This cover closes the terminal box on top of a 400 V motor that gets hosed down (IP55), and it comes off whenever an electrician changes the connections. Its datum is the centre of the pressed gasket's top face: the gasket covers the box's 94 mm square rim round a mouth 81 mm square with corners cut off by 7 mm, the box has M4 threads at x and y of plus and minus 42 mm for pan-head screws with 8 mm heads on 8 mm serrated lock washers, which must bond a metal cover to the earthed box, and live studs within 30 mm of the centre in x and y end 0.3 mm below the datum and need 6 mm of air to any metal above them. A machine guard leaves 37 mm of height over the gasket, and 20,000 covers are needed a year.

A flat metal plate would lie 0.3 mm above the live studs, so the cover has to be hollow. I make the hollow 6 mm deep, which gives 6.3 mm of air, under a roof of 2.5 mm. The whole is 8.5 mm high, well inside the 37 mm allowed.

It is die cast in A380 and painted. The crown slopes at 45 degrees outside and the hollow at 20 degrees inside, so the casting leaves a plain two-part die, and only the four 4.5 mm screw holes are drilled.

The flange is 94 mm square and 3.5 mm thick, and leaves 6.5 mm of width on the gasket along each side. The screws are 84 mm apart, and the raised crown stiffens the flange between them so that it keeps pressing on the rubber.

The crown's corners are cut off by 14 mm. Its foot is then 4.9 mm from each screw's axis, and the 8 mm heads and their washers sit flat on the flange. The washers' teeth bite through the paint there and earth the cover through its screws; plain washers must not take their place, as paint and rubber could leave the cover unearthed above live studs.

CAD program (build123d, mm):

```python
"""Lid."""

from functools import cache
from math import atan, degrees, sqrt
from build123d import *

def corners(x, y):
    return [(x, y), (-x, y), (-x, -y), (x, -y)]


CLEAR = {3: 3.4, 4: 4.5, 5: 5.5, 6: 6.6, 8: 9}
BOX = 86
BOX_RIM = 94
LID_FLANGE = 3.5
LID_HEIGHT = 8.5
LID_SCREWS = corners(42, 42)


def lean(depth, inside=False):
    """How far a die-cast wall leans over its depth."""
    return sqrt(abs(depth)) / (5.8 if inside else 10)


def draft(depth, inside=False):
    return degrees(atan(lean(depth, inside) / abs(depth)))


def turned(outline):
    with BuildPart() as part:
        with BuildSketch(Plane.XZ):
            Polygon(*outline, align=None)
        revolve(axis=Axis.Z)
    return part.part


def rod(d, z0, z1, d1=None):
    return turned([(0, z0), (d / 2, z0), ((d1 or d) / 2, z1), (0, z1)])


def at(shape, places=((0, 0),), on=Plane.XY):
    """Copies of a shape at places on a plane."""
    return [getattr(on, "location", on) * Pos(*place) * shape for place in places]


def join(*features, mode=Mode.ADD):
    """Adds features, or lists of them, to the piece in hand."""
    add([one for feature in features for one in (feature if isinstance(feature, list) else [feature])], mode=mode)


def cut(*features):
    join(*features, mode=Mode.SUBTRACT)


def level(z):
    return Plane.XY.offset(z)


def up(z):
    return Pos(0, 0, z)


def drafted(sketch, z0, z1, inside=False):
    """A cast wall or pocket that has the sketch's outline at z0 and narrows toward z1."""
    with BuildPart() as part:
        extrude(up(z0) * sketch.sketch, z1 - z0, taper=draft(z1 - z0, inside))
    return part.part


def panel(length, width, corner):
    with BuildSketch() as sketch:
        RectangleRounded(length, width, corner)
    return sketch


@cache
def lid_casting():
    with BuildPart() as part:
        add(drafted(panel(BOX_RIM, BOX_RIM, 5), 0, LID_FLANGE))
        with BuildSketch(level(LID_FLANGE)) as crown:
            Rectangle(BOX_RIM - 3, BOX_RIM - 3)
            chamfer(crown.vertices(), 14)
            fillet(crown.vertices(), 9)
        extrude(amount=LID_HEIGHT - LID_FLANGE, taper=45)
        fillet(part.edges().group_by(Axis.Z)[-1], 2)
        with BuildSketch() as hollow:
            Rectangle(BOX - 5, BOX - 5)
            chamfer(hollow.vertices(), 12)
            fillet(hollow.vertices(), 6)
        extrude(amount=LID_HEIGHT - 2.5, taper=20, mode=Mode.SUBTRACT)
    return part.part


with BuildPart() as part:
    add(lid_casting())
    cut(at(rod(CLEAR[4], 0, LID_FLANGE), LID_SCREWS))

result = part.part
```
